Two of these rails close and stiffen the top and bottom of a cabinet door, so 20,000 are needed a year. Take the door's front plane, centre line and end as datum. Between 220 and 299 mm to each side stand box stiles, 35 mm deep with 1.2 mm walls. Towards the centre line their front walls slope back at 50°, from a shoulder of 20 mm inside radius to 18 mm depth at 220 mm. Between them runs a 0.8 mm panel, bowed to an outer radius of 1,350 mm with its crown on the front plane; its last 16 mm is plain, and its sides fold back into flanges at 220 mm with a 4 mm inside radius. At 220 mm the stile walls and panel flanges are cut down 2 mm from 19.5 mm depth, and 16 mm from 26 mm depth, to let the rail through. When the open door is pushed against its stop, the rail bends in the plane of the door's end with 25 N m at that crossing. It is welded in and painted with the door.

The crossing at 220 mm decides this part. Only 14 mm of web depth fits there, so the web runs through uncut and a 15 mm flange is folded down along its rear edge. Together they have a section modulus of about 72 mm³: 25,000 / 72 is nearly 350 MPa. That calls for S355 steel, 1.5 mm thick, and leaves almost no margin.

The web fills the bow and caps both stiles, with 0.3 mm to their front and outer walls. Five tabs, 20 mm wide and folded down 15 mm, follow the curve at 3° steps and lie on the panel's plain border, where they can be spot welded. Reliefs 2 mm wide beside each tab keep its bend from tearing the web.

A progressive die suits 20,000 a year; two 6 mm pilot holes locate the strip. Edges are broken 0.25 mm.

CAD program (CadQuery, mm):

```python
"""End rail."""

from math import radians, tan
import cadquery as cq

CABINET_W, REVEAL = 600, 1  # bayed cabinets leave two reveals between their doors
WIDTH = CABINET_W - 2 * REVEAL
DEPTH = 35
STILE_W, VALLEY, SLOPE, SHOULDER_R = 79, 18, 50, 20
SHOULDER_X = STILE_W - VALLEY / tan(radians(SLOPE))
SHEET = 1.2
BEND_R = 2.5
RAIL_STEP_Y = 19.5
PANEL_W = WIDTH - 2 * STILE_W
BOW_R = 1350
PANEL_R = 4
PANEL_T = 0.8
PANEL_FOLD = PANEL_R + PANEL_T
RAIL_T, RAIL_L, RAIL_FLANGE, RAIL_R, RAIL_GAP, EDGE_BREAK = 1.5, WIDTH - 8, 15, 2.5, 0.3, 0.25
TAB_W, TAB_RELIEF, TAB_ANGLES = 20, 2, range(-6, 7, 3)  # degrees along the bow; their reliefs keep off the web's shallow ends
TAB_ROOT = RAIL_T + RAIL_R + 1
PILOT_D, PILOT_X, PILOT_Y = 6, 272, 16


def both(value):
    return (-value, value)


def at_tabs(shape):
    """Copies of a shape, drawn at the middle of the bow, at every tab."""
    return [shape.rotate((0, BOW_R, 0), (0, BOW_R, 1), angle) for angle in TAB_ANGLES]


def rail_web():
    """The rail's flat web: it fills the bow and caps both stiles."""
    inset, lining, rear = SHEET + RAIL_GAP, PANEL_T + RAIL_GAP, DEPTH - SHEET - TAB_ROOT
    edge, wall, toe, neck = WIDTH / 2 - inset, PANEL_W / 2 + inset, PANEL_W / 2 - PANEL_FOLD, RAIL_STEP_Y + RAIL_GAP
    shoulder = WIDTH / 2 - SHOULDER_X + inset * tan(radians(SLOPE / 2))
    wall_y = inset + (shoulder - wall) * tan(radians(SLOPE))
    nearest = cq.selectors.NearestToPointSelector

    bow = (
        cq.Workplane("XY")
        .rect(PANEL_W, 2 * neck)
        .extrude(-RAIL_T)
        .cut(cq.Workplane("XY").center(0, BOW_R).circle(BOW_R - lining).extrude(-RAIL_T))
    )
    web = (
        cq.Workplane("XY")
        .polyline([(0, 0), (toe, 0), (toe, VALLEY), (toe + PANEL_R - lining, neck), (wall, neck),
                   (wall, wall_y), (shoulder, inset), (edge, inset), (edge, rear), (0, rear)])
        .close()
        .extrude(-RAIL_T)
        .edges("|Z").edges(nearest((shoulder, inset, 0))).fillet(SHOULDER_R)
        .edges("|Z").edges(nearest((edge, inset, 0)) + nearest((wall, wall_y, 0))).fillet(BEND_R)
        .cut(bow)
        .mirror("YZ", union=True)
    )
    relief = (
        cq.Workplane("XY")
        .center(0, PANEL_T)
        .rect(TAB_W + 2 * TAB_RELIEF, 2 * TAB_ROOT)
        .extrude(-RAIL_T)
    )
    for cutter in at_tabs(relief):
        web = web.cut(cutter)
    return web


def rail_flange(length):
    """A flange folded down from the rail's web, its outer face on y = 0."""
    bend, root = RAIL_R + RAIL_T, TAB_ROOT + RAIL_T
    return (
        cq.Workplane("YZ")
        .moveTo(0, -RAIL_FLANGE)
        .lineTo(0, -bend)
        .tangentArcPoint((bend, 0), relative=False)
        .lineTo(root, 0)
        .lineTo(root, -RAIL_T)
        .lineTo(bend, -RAIL_T)
        .tangentArcPoint((RAIL_T, -bend), relative=False)
        .lineTo(RAIL_T, -RAIL_FLANGE)
        .close()
        .extrude(length / 2, both=True)
        .faces("<Z").edges().chamfer(EDGE_BREAK)
    )


rail = (
    rail_web()
    .faces(">Z").workplane(origin=(0, 0, 0))
    .pushPoints([(x, PILOT_Y) for x in both(PILOT_X)])
    .hole(PILOT_D)
    .faces("|Z").edges().chamfer(EDGE_BREAK)
)
for tab in at_tabs(rail_flange(TAB_W).translate((0, PANEL_T, 0))):
    rail = rail.union(tab)
rail = rail.union(
    rail_flange(RAIL_L).rotate((0, 0, 0), (0, 0, 1), 180).translate((0, DEPTH - SHEET, 0))
)

result = rail
```
